A walking robot's thigh hangs in a fork that swings sideways about a fore-and-aft roll axis. A drive carries the front of the fork; I need the rear arm. Measure rearward from the leg's centre and down from the axis.

- A fixed 20 mm stub starts at 46, on a cage whose rear face is at 45, and carries a 6804 ball bearing (20 x 32 x 7), pressed on. The drive's bearing already locates the fork endwise, so this one must not.
- The fork's base is a plate 74 wide and 12 thick. Its end face is at 60 and its top is 70 down. It has four M5 threads at mid-thickness, 9 and 30 either side of centre.
- A cover seats at 68, on two M3 screws 14 either side and 54 down.

Worst sideways load is 2.9 kN: the hip's 220 N m peak over 76 mm between bearings. Indoors, 40 a year.

The arm has to reach in to the bearing at 46 yet stay outside the cage that the stub stands on. So it is a flat plate with a 44 mm boss on its inner side, milled from 7075-T6.

The bearing seat is 32.02 mm, a sliding fit, and 8 mm deep for a 7 mm ring. That leaves 1 mm of float, so the arm never pushes the fork endwise. A 28 mm hole behind it leaves a 2 mm shoulder.

A sideways 2.9 kN at the axis tries to tip the plate on its base. A groove 1.5 mm deep and 12.05 mm high takes the base's end, so its flanks resist this and the four M5 screws mainly clamp. At the top of the groove the moment is 2.9 × 70 = 203 N m. On a section 74 wide and 9.5 thick that is about 23 MPa.

The screw heads are sunk so that the cover lies flat.

The model, in build123d:

```python
"""Hip idler cheek."""

import math
from dataclasses import dataclass, replace
from build123d import *

X, Y, Z = Vector(1, 0, 0), Vector(0, 1, 0), Vector(0, 0, 1)
YAW_DROP = 157  # hip roll axis down to the yaw drive's output
LEAD = 0.4  # lead-in chamfer of seats, pilots and pins
SLIP = 0.05
DOWEL_L = 14
DOWEL_SLOT = 1  # on a large output the second dowel's hole is a slot so much longer than wide, which takes up the scatter of the bought carrier
DRILL_POINT = 0.36  # a 140 degree point's depth over its radius


@dataclass(frozen=True)
class Thread:
    pitch: float
    clear: float
    counterbore: float
    cap: tuple  # ISO 4762: head diameter, key
    button: tuple = ()  # ISO 7380: head diameter, key


THREAD = {2: Thread(0.4, 2.4, 4.4, (3.8, 1.5)), 2.5: Thread(0.45, 2.9, 5.2, (4.5, 2), (4.7, 1.5)), 3: Thread(0.5, 3.4, 6.5, (5.5, 2.5), (5.7, 2)),
          4: Thread(0.7, 4.5, 7.8, (7, 3), (7.6, 2.5)), 5: Thread(0.8, 5.5, 9.5, (8.5, 4)), 6: Thread(1, 6.6, 11, (10, 5), (10.5, 4)), 8: Thread(1.25, 9, 15, (13, 6), (14, 5))}
CAP, BUTTON = "ISO4762", "ISO7380"  # class 10.9, all set with threadlocker


@dataclass(frozen=True)
class Circlip:
    groove: float
    width: float  # of the groove
    collar: float  # from the groove to the shaft's end, with its chamfer
    thick: float
    back: float
    lug: tuple  # height, width, hole, the gap between the two


CIRCLIP = {8: Circlip(7.6, 0.9, 1.1, 0.8, 1.5, (3.2, 2.4, 1.2, 1.8)), 12: Circlip(11.5, 1.1, 1.4, 1, 1.8, (3.3, 3.4, 1.7, 3.3))}  # DIN 471


def facing(at, way, top=None):
    """A place whose Z axis points that way, with its Y axis toward top."""
    return Location(Plane(Vector(at), x_dir=top.cross(way) if top else None, z_dir=way))


def flip(place):
    """The same place on the other side of x = 0."""
    p = Plane(place)
    return Location(Plane((-p.origin.X, p.origin.Y, p.origin.Z), (p.x_dir.X, -p.x_dir.Y, -p.x_dir.Z), (-p.z_dir.X, p.z_dir.Y, p.z_dir.Z)))


class Pattern:
    def moved(self, place):
        return replace(self, places=tuple(place * p for p in self.places))

    @property
    def opposite(self):
        return replace(self, places=tuple(map(flip, self.places)))


@dataclass(frozen=True)
class Screws(Pattern):
    """Each place lies on the tapped face and points to the head, which bears a grip away."""
    d: float
    length: float
    grip: float
    places: tuple
    standard: str = CAP


@dataclass(frozen=True)
class Dowels(Pattern):
    """Each place lies on the joint's face and points to the piece that comes off."""
    d: float
    length: float
    proud: float
    places: tuple
    slot: float = 0


def screws(d, length, grip, way, *points, standard=CAP):
    return Screws(d, length, grip, tuple(facing(p, way) for p in points), standard)


def shell_screws(length, way, *points):
    return screws(3, length, length - 5, way, *points, standard=BUTTON)


def pair(x, y, z):
    return (x, y, z), (-x, y, z)


def bolt_circle(count, d, z, start=0.5):
    """Even spaces, with a gap toward +y."""
    return [(d / 2 * math.sin(a), d / 2 * math.cos(a), z) for a in (math.tau * (k + start) / count for k in range(count))]


def dowel_pair(d, length, way, bolts, z, spaces=1):
    """Two dowels on a bolt circle, so many of its spaces to each side of +y."""
    return Dowels(d, length, 4 if d > 3 else 3, tuple(facing(p, way) for p in pair(*bolt_circle(*bolts[:2], z, spaces)[0])))


FLANGE = 2
SPIGOT, WEB = 2, 2  # of output flange and retainer, on the bearing; the housing's shoulder between bearing and ring gear
ROTOR_BEARING_W = 5
BEARING_GAP = 2
WAVE_HIGH = 0.9
BEARING_PLATE_T = 2.5
BOARD_T = 1.6
MAGNET_GAP = 2
PHASE_PITCH = 4
SENSE_PITCH = 2
STATOR_KEY = (3, 6, 1.2)  # a dowel in the housing's wall clocks the stator to the board: diameter, length, how far it stands into the bore
RIM_GAP = 1.5  # the cover's rim ends this far beside the board's power copper
GEAR_PLAY = 0.3


@dataclass(frozen=True)
class Drive:
    name: str
    outside: float
    length: float  # with the cover
    cover: float
    lip: float
    roller: tuple  # crossed roller bearing: bore, outside, width, rollers' circle
    stages: tuple  # of each planetary stage: the sun's pitch circle, the ring's, face width, planets
    gear: tuple  # both stages' ring: outside, width with the housing's shoulder before it; outside and length of its nose, which holds the first stage inside the motor's end turns
    stator: tuple  # outside, bore, stack, length over the windings, bare rim
    rotor_bore: float
    ball: tuple  # rotor bearings: number, bore, outside, inner ring's outside
    pilot: float
    output_bolts: tuple  # count, circle, thread, length, grip
    front_bolts: tuple
    rear_bolts: tuple
    retainer_bolts: tuple  # thread, length, grip
    dowels: tuple  # diameter and length: in the output, in the housing
    bridge: tuple  # the board's row of transistors: y, pitch, width of their gap pad
    sense: tuple  # where the thermistor's pins stand
    motor: tuple  # rated and peak N m, top rpm at 48 V, pole pairs
    most: float  # N m that the reducer bears; the driver limits the current to it
    amps: tuple  # from the supply at rated power and at most; in a phase at most
    grams: tuple  # stator, rotor, crossed roller bearing, whole reducer, its sun gear
    key: float = 0  # length of the two dowels that key the ring gear; the shrink fit alone holds the small one
    slot: float = 0  # for the output's second dowel

    ratio = property(lambda s: math.prod(1 + annulus / sun for sun, annulus, *_ in s.stages))
    annulus = property(lambda s: s.stages[1][1])
    face_z = property(lambda s: -s.lip - SPIGOT)
    roller_z = property(lambda s: -s.lip - s.roller[2])
    web_z = property(lambda s: s.roller_z - WEB)
    gear_z = property(lambda s: s.roller_z - s.gear[1])
    nose_z = property(lambda s: s.gear_z - s.gear[3])
    stage_z = property(lambda s: (s.web_z - s.stages[1][2], s.nose_z + s.stages[0][2] + GEAR_PLAY))  # the carrier between the stages
    key_z = property(lambda s: (s.web_z + s.gear_z) / 2)
    key_r = property(lambda s: s.outside / 2 - 0.2 - s.key)
    keys = property(lambda s: [facing((0, way * s.key_r, s.key_z), Y * way) for way in (1, -1) if s.key])
    clip = property(lambda s: CIRCLIP[s.ball[1]])
    clip_z = property(lambda s: (s.nose_z - s.clip.collar - s.clip.width, s.nose_z - s.clip.collar))
    hub_z = property(lambda s: s.clip_z[0] - 2 * ROTOR_BEARING_W - BEARING_GAP)
    spacer_z = property(lambda s: s.hub_z + ROTOR_BEARING_W)
    wave_z = property(lambda s: s.spacer_z + BEARING_GAP - WAVE_HIGH)
    winding = property(lambda s: (s.stator[3] - s.stator[2]) / 2)
    stack_z = property(lambda s: s.gear_z - BEARING_PLATE_T - 1 - s.winding)
    rotor_top = property(lambda s: min(s.stack_z + 2, s.nose_z - BEARING_PLATE_T - 1))
    rotor_z = property(lambda s: s.rotor_top - s.stator[2] - 4)
    stator_key = property(lambda s: facing((0, STATOR_KEY[2] - s.stator[0] / 2, s.stack_z - s.stator[2] + 2.5), -Y))
    board_z = property(lambda s: s.stack_z - s.stator[2] - s.winding - 2.5)
    magnet_z = property(lambda s: s.board_z + MAGNET_GAP)
    cover_z = property(lambda s: s.cover - s.length)
    plate_d = property(lambda s: s.stator[0] - 2 * s.stator[4] + 1.6)
    flange_r = property(lambda s: math.floor(s.roller[3] - 1) // 2)
    board_d = property(lambda s: s.stator[0] - 2)
    board_hole_x = property(lambda s: s.stator[0] / 2 - 3.6)
    board_room = property(lambda s: s.stator[0] - 11.5)
    phase_y = property(lambda s: 0.5 - (s.stator[0] + s.stator[1]) // 4)
    phase_pins = property(lambda s: [(PHASE_PITCH * k, s.phase_y) for k in (-1, 0, 1)])
    sense_pins = property(lambda s: [(s.sense[0] + way * SENSE_PITCH / 2, s.sense[1]) for way in (-1, 1)])
    rim_x = property(lambda s: 3 * s.bridge[1] + RIM_GAP)
    socket_pins = property(lambda s: [(x, s.socket_y + 1.5) for x in (-4.2, 4.2, -1, 1)])  # plus, minus, CAN
    socket_y = property(lambda s: s.board_d / 2 - 5)
    board_screws = property(lambda s: screws(2, 5, BOARD_T, Z, *pair(s.board_hole_x, 0, s.board_z - BOARD_T)))
    output = property(lambda s: screws(*s.output_bolts[2:], Z, *bolt_circle(*s.output_bolts[:2], FLANGE)))
    front = property(lambda s: screws(*s.front_bolts[2:], Z, *bolt_circle(*s.front_bolts[:2], 0)))
    rear = property(lambda s: screws(*s.rear_bolts[2:], -Z, *bolt_circle(*s.rear_bolts[:2], -s.length)))
    retainer = property(lambda s: screws(*s.retainer_bolts, Z, *bolt_circle(s.front_bolts[0], (s.roller[1] + s.outside) / 2, s.face_z, 0), standard=BUTTON))
    output_dowels = property(lambda s: replace(dowel_pair(*s.dowels[0], Z, s.output_bolts, FLANGE), slot=s.slot))
    front_dowels = property(lambda s: dowel_pair(*s.dowels[1], Z, s.front_bolts, 0, (s.front_bolts[0] - 1) / 4))
    rear_dowels = property(lambda s: dowel_pair(*s.dowels[1], -Z, s.rear_bolts, -s.length))


LARGE = Drive("Large", outside=116, length=73, cover=3, lip=3, roller=(60, 90, 13, 74.2), stages=((8, 64, 5, 3), (16, 80, 10, 4)), gear=(94, 14, 70, 5),
              stator=(100, 75, 15, 27, 2.5), rotor_bore=62, ball=(6801, 12, 21, 14.9), pilot=24, output_bolts=(6, 48, 5, 20, 4), front_bolts=(8, 104, 5, 16, 3),
              rear_bolts=(8, 108, 4, 16, 5), retainer_bolts=(4, 10, 2.6), dowels=((6, 20), (4, 16)), bridge=(-29, 7, 10), sense=(18, 38),
              motor=(2.4, 6.7, 3100, 21), most=220, amps=(11, 28, 36), grams=(509, 177, 300, 580, 3), key=DOWEL_L, slot=DOWEL_SLOT)
CHEEK_T = 8
CAGE_Y = 36
CAGE_T = 8
IDLER = (20, 32, 7, 23.8)  # bearing 6804: bore, outside, width, inner ring's outside
IDLER_PLAY, IDLER_FLOAT = 0.02, 1  # its outer ring slides in the cheek, and the drive's bearing alone locates the fork
IDLER_Y = CAGE_Y - LARGE.length - CAGE_T - 1
FORK_Y, FORK_HALF, FORK_T = 60, 37, 12
FORK_GROOVE, FORK_LIP = 1.5, 4  # the base's ends lie in a groove of each cheek, which takes the roll torque
FORK_Z = FLANGE + LARGE.length - YAW_DROP
FORK_SCREWS = screws(5, 12, 3, Y, *((x, FORK_Y, FORK_Z + FORK_T / 2) for x in (-30, -9, 9, 30)))
HIP_COVER_SCREWS = shell_screws(8, Y, *pair(14, FORK_Y + CHEEK_T, -54))


def disc(r, u=0, v=0):
    return Pos(u, v) * Face(Wire.make_circle(r))


def outline(*corners):
    """A polygon through corners (u, v) or (u, v, fillet radius)."""
    points, ends, edges = [Vector(c[:2]) for c in corners], [], []
    for k, (p, corner) in enumerate(zip(points, corners)):
        a, b = (points[k - 1] - p).normalized(), (points[(k + 1) % len(points)] - p).normalized()
        r, half = sum(corner[2:]), math.radians(a.get_angle(b)) / 2
        ends.append((p + a * (r / math.tan(half)), p + b * (r / math.tan(half))))
        if r:
            edges.append(Edge.make_three_point_arc(ends[k][0], p + (a + b).normalized() * (r / math.sin(half) - r), ends[k][1]))
    edges += [Edge.make_line(ends[k - 1][1], ends[k][0]) for k in range(len(ends)) if (ends[k - 1][1] - ends[k][0]).length > 1e-5]
    return Face(Wire(edges))


def rect(u0, u1, v0, v1, r=0):
    return outline((u0, v0, r), (u1, v0, r), (u1, v1, r), (u0, v1, r))


def hull(*circles):
    """The outline of a belt round circles (u, v, radius), given anticlockwise."""
    normals, edges = [], []
    for (u0, v0, r0), (u1, v1, r1) in zip(circles, circles[1:] + circles[:1]):
        normals.append(math.atan2(v1 - v0, u1 - u0) - math.acos((r0 - r1) / math.hypot(u1 - u0, v1 - v0)))
    on = lambda c, a: Vector(c[0] + c[2] * math.cos(a), c[1] + c[2] * math.sin(a))
    for k, c in enumerate(circles):
        a, b = normals[k - 1], normals[k]
        edges.append(Edge.make_line(on(circles[k - 1], a), on(c, a)))
        if c[2]:
            edges.append(Edge.make_three_point_arc(on(c, a), on(c, a + (b - a) % math.tau / 2), on(c, b)))
    return Face(Wire(edges))


def across(axis, at):
    return Pos(axis * at) * Location(Plane.YZ if axis == X else Plane.XZ if axis == Y else Plane.XY)


def pad(axis, start, end, *sketches, mode=Mode.ADD):
    """Extrudes sketches from start to end along the axis."""
    extrude([sketch.moved(across(axis, start)) for sketch in sketches], amount=end - start, dir=axis, mode=mode)


def pocket(axis, start, end, *sketches):
    pad(axis, start, end, *sketches, mode=Mode.SUBTRACT)


def bores(places, *profile):
    """The same turned hole at each place."""
    tool = Solid.revolve(outline(*profile).moved(Location(Plane.XZ)), 360, Axis.Z)
    add([tool.moved(place) for place in places], mode=Mode.SUBTRACT)


def clearance(*patterns, above=12):
    """Clearance holes, counterbored from the heads' seat outward."""
    for p in patterns:
        r, head = THREAD[p.d].clear / 2, THREAD[p.d].counterbore / 2
        bores(p.places, (0, -1), (r, -1), (r, p.grip), (head, p.grip), (head, p.grip + above), (0, p.grip + above))


def tapped(*patterns, through=0):
    """Tapped holes: blind, two pitches past the screw's tip and drilled two more, or through a wall so thick."""
    for p in patterns:
        r, pitch = p.d / 2, THREAD[p.d].pitch
        deep, core = p.length - p.grip + 2 * pitch, (p.d - pitch) / 2
        blind = [(r, -deep), (core, -deep), (core, -deep - 2 * pitch), (0, -deep - 2 * pitch - core * DRILL_POINT)]
        bores(p.places, (0, 0), (r, 0), *([(r, -through), (0, -through)] if through else blind))


def seat(at, way, d, depth, lead=LEAD):
    """A bore for a pilot, pin, bush or bearing, with its lead-in; way points out of its mouth."""
    bores([facing(at, way)], (0, 0), (d / 2 + lead, 0), (d / 2, -lead), (d / 2, -depth), (0, -depth))


def fork_cheek():
    corner = FORK_Z - FORK_LIP + 3
    pad(Y, FORK_Y - FORK_GROOVE, FORK_Y + CHEEK_T, hull((0, 0, FORK_HALF), (3 - FORK_HALF, corner, 3), (FORK_HALF - 3, corner, 3)))
    pocket(Y, 0, FORK_Y, rect(-FORK_Y, FORK_Y, FORK_Z - SLIP, FORK_Z + FORK_T))
    clearance(FORK_SCREWS)
    tapped(HIP_COVER_SCREWS, through=CHEEK_T + FORK_GROOVE)


with BuildPart() as part:
    fork_cheek()
    pad(Y, -IDLER_Y, FORK_Y, disc(22))
    pocket(Y, 0, FORK_Y + CHEEK_T, disc(IDLER[1] / 2 - 2))
    seat((0, -IDLER_Y, 0), -Y, IDLER[1] + IDLER_PLAY, IDLER[2] + IDLER_FLOAT)

result = part.part
```
